This part closes the gear room in the side of a pipe crawler's body and carries the axles' outer ends. Datum: middle axle's axis and the body's side face; sizes in mm.

- Body side: 476 long, from 34 below to 48 above the axis; lid to 56.
- Cross members, screwed under the body with their tops 26 below the axis, pass beneath the part at both ends, 191 to 213 from the middle axle.
- Gear room 398 x 54, centred 7.8 up; gears stand 2.8 out. A 2 mm O-ring lies in a groove in the body's face, 3 outside the room's edge.
- Axles Ø17 at 0 and ±180. Bearings 30 x 7 start 4.2 out, then a 0.3 shim and a seal 26 x 7.
- Idler pins Ø12 at ±40.5, ±90 and ±139.5, 7.8 up, standing 7 out.
- At each end a removable Ø12 bar, 16 up and 10 out: 26 N m sideways, 48 N m upward. Towing pulls the rear one out of each cover with 300 N.
- Lifting eye: two M4, 28 apart, centred 37 forward and 53 up; 400 N.
- A wheel turns 23 out, within 67 of the middle axle.
- Gas inside at 0.85 bar; sewage outside.
- One part for both sides, 300 a year.

The bearing seats, pin holes and seal seats must line up with the body, so I mill them in one clamping from 6061-T6, on two 4 mm dowels, and anodise the part.

The plate is 9 mm thick, with a 3 mm pocket for the gears. Stepped bosses rise to 20 mm round each axle: enough for bearing, shim and seal, with a 1.5 mm lip outside the seal.

The gas pushes on about 23,800 mm², or 2.0 kN. Sixteen M4 screws take 127 N each.

The end bars load the part hardest. Each gets a socket 35 mm deep in the middle of a 20 mm lug, with 3.9 mm of wall on both sides, and the lug blends into the axle boss. An upright M3 screw, 20 mm from the mouth, holds the bar. A flute in the face lets its driver in.

But for one dowel slot, the part is symmetrical front to rear, and it has four M4 holes for the eye, so one cover fits either side.

A straight lower edge would lie level with the cross members' tops at both ends, with no gap. Milled to ±0.3 mm, it could stand 0.3 mm proud and hold them off the body. So this edge is relieved 0.5 mm deep, from 188 to 216 mm from the middle axle at each end. Even milled 0.3 mm low, it clears them by about 0.2 mm.

CAD program (build123d, mm):

```python
"""Side cover."""

from math import atan2, degrees, hypot, sqrt
from build123d import *

def pair(*points):
    return [(s * x, y) for x, y in points for s in (1, -1)]


PITCH = {2: 0.4, 2.5: 0.45, 3: 0.5, 4: 0.7, 5: 0.8, 6: 1, 8: 1.25, 12: 1.5, 16: 1.5, 20: 1.5}
CLEARANCE = {2: 2.4, 2.5: 2.9, 3: 3.4, 4: 4.5, 5: 5.5, 6: 6.6}
COUNTERBORE = {2.5: (5, 2.7), 3: (6, 3.2), 4: (7.5, 4.2), 6: (11, 6.5)}
BEARINGS = {6001: (12, 28, 8), 6801: (12, 21, 5), 6804: (20, 32, 7), 6805: (25, 37, 7), 6901: (12, 24, 6), 6903: (17, 30, 7)}
LEAD_IN = 0.5
SLIP = 0.04
SHIM = 0.3
DOWEL_TRAVEL = 1  # of the second dowel of a pair in its slot
SEAL_W = 7  # twin-lip shaft seals
AXLE_PITCH = 180
AXLES = [(k * AXLE_PITCH, 0) for k in (-1, 0, 1)]
BODY_W = 110
BODY_L = 476
BODY_SEAT = -26
KEEL = -34
KEEL_L, KEEL_SLOPE = 320, 8
TRAIN_GAP = 0.75
SCREW_PITCH = 57
COVER_T, COVER_TOP, COVER_CORNER, COVER_BEVEL, COVER_ROOM = 9, 60, 8, 3, 3
COVER_SHOULDER = [(BODY_L / 2, 38), (186, COVER_TOP)]
COVER_EDGE = COVER_SHOULDER + [(-x, y) for x, y in COVER_SHOULDER[::-1]]
COVER_SCREWS = pair(*[((k + 0.5) * SCREW_PITCH, 43.5) for k in range(4)], *[((k + 0.5) * SCREW_PITCH, -29) for k in range(3)], (214, -13))
COVER_DOWELS = pair((212, 34))
COVER_BOSS = [(52, 14), (44, 17), (34, 20)]
LUG_L, LUG_FROM, LUG_TO, LUG_BLEND = 35, 2, 27, 6.5  # each lug runs on into the boss of its axle
TUBE_SOCKET, TUBE_SCREW = 35, 20  # the screw's hole lies where under half of the bending is left
TUBE_D = 12
TUBE_Z = 16
TUBE_X = (BODY_W + COVER_BOSS[-1][1]) / 2  # each socket lies amid its lug's thickness, so that the bar bends before the cover gives
TUBE_SCREW_ROOM = 6.5  # a flute in the cover over each lug takes the screw's head, as wide as a DIN 974 counterbore for M3
TUBE_SCREWS = pair((BODY_L / 2 - TUBE_SCREW, TUBE_X - BODY_W / 2))
GRIP_Y = -37
GRIP_Z = 53
GRIP_SCREWS = pair((14, 0))
CROSS_Y = 202
CROSS_RELIEF = (28, 0.5, 3)  # keeps the lower edge off the cross members: length at full depth, depth, and the cutter's radius at both ends
TRAIN_MODULE = 1.5
TRAIN_TEETH = (22, 33)
TRAIN_W = 11
TRAIN_STEP = TRAIN_MODULE * TRAIN_TEETH[1]
TRAIN_RISE = sqrt((TRAIN_MODULE * sum(TRAIN_TEETH) / 2) ** 2 - (AXLE_PITCH / 2 - TRAIN_STEP) ** 2)
TRAIN = [(AXLE_PITCH / 2 + k * TRAIN_STEP, TRAIN_RISE) for k in (-1, 0, 1)]
TRAIN_PIN_REST = (12.1, 7.3)
SIDE_IDLER_STEPS = [(21, 0.5, 23), (TRAIN_MODULE * (TRAIN_TEETH[1] + 2), 0.5 + TRAIN_W), (23, 0.8 + TRAIN_W, 21)]
AXLE_X = 38
AXLE_D = 17
AXLE_SEAL_D = 26
COVER_BEARING = 21.2
DOWN = (Align.CENTER, Align.CENTER, Align.MAX)


def top(z):
    return Plane.XY.offset(z)


def bottom(z):
    return Plane((0, 0, z), (1, 0, 0), (0, 0, -1))


def flank(s, x):
    """The face that looks along s * X; its own y is Z."""
    return Plane((s * x, 0, 0), (0, s, 0), (s, 0, 0))


def back(y):
    return Plane((0, y, 0), (-1, 0, 0), (0, 1, 0))


def moved_by(points, at):
    return [(x + at[0], y + at[1]) for x, y in points]


def flipped(points):
    """The same places on a bottom face."""
    return [(x, -y) for x, y in points]


def mirrored(points, s=-1):
    return [(s * x, y) for x, y in points]


def sink(plane, points, d, depth, lead=0):
    """Round holes from a face, with a lead-in chamfer."""
    with Locations(plane), Locations(*points):
        Cylinder(d / 2, depth, align=DOWN, mode=Mode.SUBTRACT)
        if lead:
            Cone(d / 2, d / 2 + lead, lead, align=DOWN, mode=Mode.SUBTRACT)


def reamed(plane, points, d, depth):
    """Blind dowel holes, drilled 1 mm deeper."""
    sink(plane, points, d, depth)
    sink(plane, points, d - 0.2, depth + 1)


def hole_and_slot(plane, points, d, depth):
    """The seats of a pair of dowels: a reamed hole, and a slot that points at it."""
    (x, y), (u, v) = points
    reamed(plane, points[:1], d, depth)
    slot = Pos(u, v) * Rot(0, 0, degrees(atan2(v - y, u - x))) * track_outline((-DOWEL_TRAVEL / 2, 0), (DOWEL_TRAVEL / 2, 0), (d + SLIP) / 2)
    pocket(plane, slot, depth)


def counterbored(plane, points, m, through):
    sink(plane, points, CLEARANCE[m], through)
    sink(plane, points, *COUNTERBORE[m])


def rounded_outline(width, height, radius, grow=0):
    with BuildSketch() as outline:
        RectangleRounded(width + 2 * grow, height + 2 * grow, radius + grow)
    return outline.sketch


def track_outline(a, b, radius):
    """Two half circles about a and b, joined by straights."""
    with BuildSketch() as outline:
        SlotCenterPoint(((a[0] + b[0]) / 2, (a[1] + b[1]) / 2), b, 2 * radius)
    return outline.sketch


def raise_from(plane, outline, height):
    extrude(plane * outline, amount=height, dir=plane.z_dir)


def pocket(plane, outline, depth):
    extrude(plane * outline, amount=depth, dir=-plane.z_dir, mode=Mode.SUBTRACT)


def rim_at(builder, z):
    """The outer edges of the level faces at z."""
    return [e for f in builder.faces().filter_by(Plane.XY) if abs(f.center().Z - z) < 1e-3 for e in f.outer_wire().edges()]


def bearing_seat(plane, points, number, relief, below, sunk=0, lead=0):
    """A seat against whose shoulder only the outer ring stands; below it a relief or, with a lead-in, the seat of a lip seal."""
    _, outside, width = BEARINGS[number]
    sink(plane, points, outside, sunk + width, LEAD_IN)
    sink(plane.offset(-sunk - width), points, relief, below, lead)


def keel_line():
    """The lower edge of the body and the side covers, from one end to the other."""
    half = [(BODY_L / 2, BODY_SEAT), (KEEL_L / 2 + KEEL_SLOPE, BODY_SEAT), (KEEL_L / 2, KEEL)]
    return mirrored(half) + half[::-1]


def train_outline(grow=0):
    """The room of one side's gears."""
    radius = SIDE_IDLER_STEPS[1][0] / 2 + TRAIN_GAP
    corner = radius - TRAIN_RISE
    return Pos(0, TRAIN_RISE) * rounded_outline(2 * (AXLE_PITCH + corner), 2 * radius, corner, grow)


def boss_outline(d):
    """One step of a side cover's three bosses, with the lugs that blend into the outer two."""
    lug = [(AXLE_PITCH, LUG_FROM), (BODY_L / 2, LUG_FROM), (BODY_L / 2, LUG_TO), (BODY_L / 2 - LUG_L, LUG_TO)]
    with BuildSketch() as outline:
        with Locations(*AXLES):
            Circle(d / 2)
        Polygon(*lug, align=None)
        Polygon(*mirrored(lug)[::-1], align=None)
        fillet([v for v in outline.vertices() if v.Y > LUG_FROM / 2 and abs(hypot(abs(v.X) - AXLE_PITCH, v.Y) - d / 2) < 1e-3], LUG_BLEND)
    return outline.sketch


height = COVER_BOSS[-1][1]
with BuildPart() as cover:
    with BuildSketch() as outline:
        Polygon(*keel_line(), *COVER_EDGE, align=None)
        fillet([v for v in outline.vertices() if v.Y < 0 and abs(v.X) < BODY_L / 2 - 1], 9)
        chamfer([v for v in outline.vertices() if v.Y < 0 and abs(v.X) > BODY_L / 2 - 1], COVER_CORNER)
    extrude(amount=COVER_T)
    chamfer([e for e in rim_at(cover, COVER_T) if e.center().Y > LUG_TO], COVER_BEVEL)
    for d, to in COVER_BOSS:
        raise_from(top(COVER_T), boss_outline(d), to - COVER_T)
    pocket(top(COVER_ROOM), train_outline(), COVER_ROOM)
    bearing_seat(bottom(COVER_ROOM), AXLES, 6903, AXLE_SEAL_D, SEAL_W, AXLE_X + COVER_BEARING + SHIM - BODY_W / 2 - COVER_ROOM, LEAD_IN)
    sink(top(height), AXLES, AXLE_D + 1, height)
    sink(bottom(0), flipped(pair(*TRAIN)), *TRAIN_PIN_REST)
    sink(bottom(COVER_ROOM), flipped(pair(*TRAIN)), TRAIN_PIN_REST[0], LEAD_IN, LEAD_IN)
    counterbored(top(COVER_T), COVER_SCREWS, 4, COVER_T)
    hole_and_slot(bottom(0), flipped(COVER_DOWELS), 4, 5.5)
    sink(top(COVER_T), pair(*moved_by(GRIP_SCREWS, (GRIP_Y, GRIP_Z))), 4, COVER_T)  # one cover serves both sides
    tube = TUBE_X - BODY_W / 2
    for s in (1, -1):
        sink(flank(s, BODY_L / 2), [(s * TUBE_Z, tube)], TUBE_D + 0.2, TUBE_SOCKET, LEAD_IN)
    length, depth, radius = CROSS_RELIEF
    for s in (1, -1):
        ends = [(s * (CROSS_Y + k * length / 2), BODY_SEAT + depth - radius) for k in (-1, 1)]
        pocket(top(COVER_T), track_outline(*ends, radius), COVER_T)
    sink(back(COVER_TOP), TUBE_SCREWS, TUBE_SCREW_ROOM, COVER_TOP - LUG_TO)
    sink(back(LUG_TO), TUBE_SCREWS, CLEARANCE[3], LUG_TO - TUBE_Z)
    sink(back(LUG_TO), TUBE_SCREWS, 3, LUG_TO - LUG_FROM + 2 * PITCH[3])  # the thread runs out in the cover's face, past the screw's tip

result = cover.part
```
